Over a row of battery cells lies a duct that leads off the gas of a failed cell. The duct is moulded open at its underside, and this part closes it. Datum: the middle of the row, on the cells' lids.
- Duct: glass-filled PBT. Its rebate is 17.2 mm wide and runs from 2 to 4 mm above the lids, from 268 mm left to 251.3 mm right of the middle. Above the rebate its inner walls stand 14 mm apart. The joint must be gas-tight.
- Valves: 28 at a pitch of 17.4 mm, each 7 x 12 mm with 76 mm² of opening, the 12 mm across the row. None may be throttled.
- Seal: a sponge ladder stuck underneath, 17 mm wide, with windows of 8 x 13 mm round the valves.
- Duct's free section: about 120 mm², to be kept.
- Gas at 0.1 bar, hot for a short time; flame-retardant.
- Yearly need: 400,000.

The joint has to be gas-tight over half a metre, and a weld needs the same plastic on both sides. So the floor is moulded in flame-retardant, glass-filled PBT, as the duct is.

It is a plate of 519.3 x 17 mm, which leaves 0.1 mm at each side of the rebate. At 2 mm it fills the rebate's depth and lies flush with the duct's lower edges, so the sponge gets a flat bed.

The 28 ports are 8 x 12 mm with 3 mm corners. That is 88 mm² against the valve's 76, so the valve stays the narrowest place. The rungs between them are 9.4 mm wide and back the sponge between the valves. To the left of the row the plate has no ports and simply closes the duct's neck.

A rib all round, 1 mm wide and high, stands on the middle of the 1.5 mm rim that lies under the duct's walls. It melts down as the floor is vibrated lengthwise, 0.7 mm each way, in the rebate, whose ends are open. A tongue between the duct's inner walls would make no such joint: at their gap of 14 mm it would have no overlap to melt, and its ends would leave no stroke for vibration welding, which suits a joint this long.

The rebate's sides locate the floor across the row. Lengthwise the welding machine has to stop it in line with the duct; the ports are 1 mm longer than the valves, which leaves 0.5 mm each way. The rib gives 1 mm² of melt along each side. Even if all of it went into the duct, it would take only 2 mm² of the free section. What comes out beside the floor is trimmed off before the sponge is stuck on.

The model, in build123d:

```python
"""Gas duct floor. A rib all round melts down as the floor is vibrated lengthwise, and welds it to the duct.
z = 0 is the floor's underside, 2 mm above the cells' lids."""

import math
from itertools import pairwise
from build123d import *

DRAFT = 1
FINE_DRAFT = 0.5
WALL = 2
THIN_WALL = 1.5
WELD_RIB = 1  # width and height, before it melts
CUT = Mode.SUBTRACT
CELL_T = 14
CELLS = 28
WEB = 1
AIR_GAP = 1.2
SPACER = WEB + 2 * AIR_GAP
PITCH = CELL_T + SPACER
STACK_HALF = 252
GAS_NECK = 8.5
GAS_PORT_L = 8
GAS_PORT_W = 12
GAS_END, GAS_HEAD_SPAN = STACK_HALF - 0.7, (-STACK_HALF - 16, -STACK_HALF - 2)
CELL_XS = [PITCH * (k - (CELLS - 1) / 2) for k in range(CELLS)]


def spans(points):
    """The straights and arcs of a closed outline of corners (u, v) or (u, v, radius): control points and weights."""
    corners = []
    for before, here, after in zip([points[-1], *points], points, [*points[1:], points[0]]):
        p = Vector(here[:2])
        a, b = (Vector(before[:2]) - p).normalized(), (Vector(after[:2]) - p).normalized()
        half = math.radians(a.get_angle(b)) / 2
        back = here[2] / math.tan(half) if len(here) > 2 else 0
        corners.append(([p + a * back, p, p + b * back], [1, math.sin(half), 1], back))
    out = []
    for (arc, weights, back), (following, _, _) in pairwise([*corners, corners[0]]):
        out += [(arc, weights)] * bool(back) + [([arc[2], following[0]], [1, 1])]
    return out


def curve(controls, plane=Plane.XY):
    p = [plane.from_local_coords(c) for c in controls]
    return Edge.make_line(*p) if len(p) == 2 else Edge.make_tangent_arc(p[0], p[1] - p[0], p[2])


def clockwise(points):
    return sum(a[0] * b[1] - a[1] * b[0] for a, b in pairwise([*points, points[0]])) < 0


def outline(points, plane=Plane.XY):
    """A sketch through corners (u, v) or (u, v, radius), facing as its plane does."""
    return Face(Wire([curve(controls, plane) for controls, _ in spans(points[::-1] if clockwise(points) else points)]))


def box(u0, u1, v0, v1, radius=0):
    return [(u, v, radius) if radius else (u, v) for u, v in ((u0, v0), (u1, v0), (u1, v1), (u0, v1))]


def about(u, v, width, length, radius=0):
    return box(u - width / 2, u + width / 2, v - length / 2, v + length / 2, radius)


def beside(path, distance):
    """The path moved to its right, its bends concentric."""
    ways = [(Vector(b[:2]) - Vector(a[:2])).normalized() for a, b in pairwise(path)]
    out = []
    for point, a, b in zip(path, [ways[0], *ways], [*ways, ways[-1]]):
        p = Vector(point[:2]) + Vector(a.Y + b.Y, -a.X - b.X) * (distance / (1 + a.dot(b)))
        out.append((p.X, p.Y, *(r + distance * math.copysign(1, a.cross(b).Z) for r in point[2:])))
    return out


def inset(points, distance):
    """A closed outline moved inward."""
    return beside([points[-1], *points, points[0]], distance if clockwise(points) else -distance)[1:-1]


def at_z(z):
    return Plane.XY.offset(z)


def gas_ports(width):
    return [outline(about(x, 0, GAS_PORT_L, width, 3)) for x in CELL_XS]


plan = box(GAS_HEAD_SPAN[0], GAS_END, -GAS_NECK, GAS_NECK)
margin = (THIN_WALL - WELD_RIB) / 2  # the rib stands on the middle of the rim under the duct's walls
with BuildPart() as floor:
    extrude(outline(inset(plan, margin), at_z(WALL)), WELD_RIB, taper=FINE_DRAFT)
    extrude(outline(inset(plan, margin + WELD_RIB), at_z(WALL)), WELD_RIB, taper=-DRAFT, mode=CUT)
    extrude(outline(plan), WALL)
    extrude(gas_ports(GAS_PORT_W), WALL, mode=CUT)

result = floor.part
```
